- A pair of these turns the head of a glass lifter when a screw pulls or pushes on them.
- Datum: pivot axis; x toward the glass, z up.
- Pivot sleeve, 50 mm round, at 0, 0.
- Screw's pin, 20 mm, at x = 65, z = 178.5. The screw's eye is 40 mm wide and sits between the levers, whose inner faces are 42 mm apart.
- The pin's 45 mm head lies on one lever and needs an M5 hold 17 mm from the pin's centre, toward the glass.
- Head plate: its face toward the pivot at x = 115, up to z = 60.
- Keep clear of a 110 mm round housing below, axis along x at z = -85.
- Force at the pin, on the pair: up to 21 kN pushing and 15 kN pulling.
- Yearly need: 300.

Each lever takes 10.5 kN at its pin. A bare arm from sleeve to pin would bend under that, and all of it would end in the sleeve's weld. I make the lever a broad triangular plate instead, welded to the sleeve and to the head plate, so that the force splits between two supports.

It is laser cut from 10 mm S355. At the pin that gives a bearing pressure of 10,500 / (20 x 10) = 52.5 MPa. The eye has a radius of 26 mm, which leaves 16 mm beside the hole.

The lower edge ends at z = -23 at the head plate and rounds the sleeve with 33 mm, just above the housing. The edge on the head plate is 75 mm long.

The pin holes of both levers are reamed in line after welding, since heat would pull them apart. An M5 hole beside the pin takes its keeper screw; both levers have it, so one drawing serves.

The part in OpenSCAD (millimetres):

```openscad
// Tilt lever. Its own x runs toward the glass and its own y up; the pivot axis lies at x = -170, y = 85.

$fn = 96;

WELD_GAP = 0.4;  // a welded boss has this much play in its hole
HEAD_Y = -45;    // rear face of the head plate
HEAD_T = 10;     // all the head's plates
HEAD_TOP = 145;
LEVER_EYE_R = 26;
LEVER_L = 190;
LEVER_LEAN = 20;  // it leans toward the glass, and so stands square to the screw where the load is greatest
MAST_Y = -170;
PIVOT_Z = 85;
SLEEVE_D = 50;
PIN_D = 20;
KEEPER_D = 5;  // a screw through each pin's head keeps it from turning
KEEPER_AT = [17, 0];
EYE_Y = MAST_Y + LEVER_L * sin(LEVER_LEAN);
EYE_Z = PIVOT_Z + LEVER_L * cos(LEVER_LEAN);
HEAD_FRONT = HEAD_Y - HEAD_T;

PIVOT = [MAST_Y, PIVOT_Z];
EYE = [EYE_Y, EYE_Z];
EYE_KEEPER = EYE + KEEPER_AT;

module disc(d, at) {
    translate(at) circle(d = d);
}

module outline() {
    hull() {
        polygon([[HEAD_FRONT, 62], [HEAD_FRONT, HEAD_TOP - 8], EYE, PIVOT]);
        disc(2 * LEVER_EYE_R, EYE);
        disc(2 * 33, PIVOT);
    }
}

module lever() {
    linear_extrude(HEAD_T)
        difference() {
            outline();
            disc(SLEEVE_D + WELD_GAP, PIVOT);
            disc(PIN_D, EYE);
            disc(KEEPER_D, EYE_KEEPER);
        }
}

lever();
```
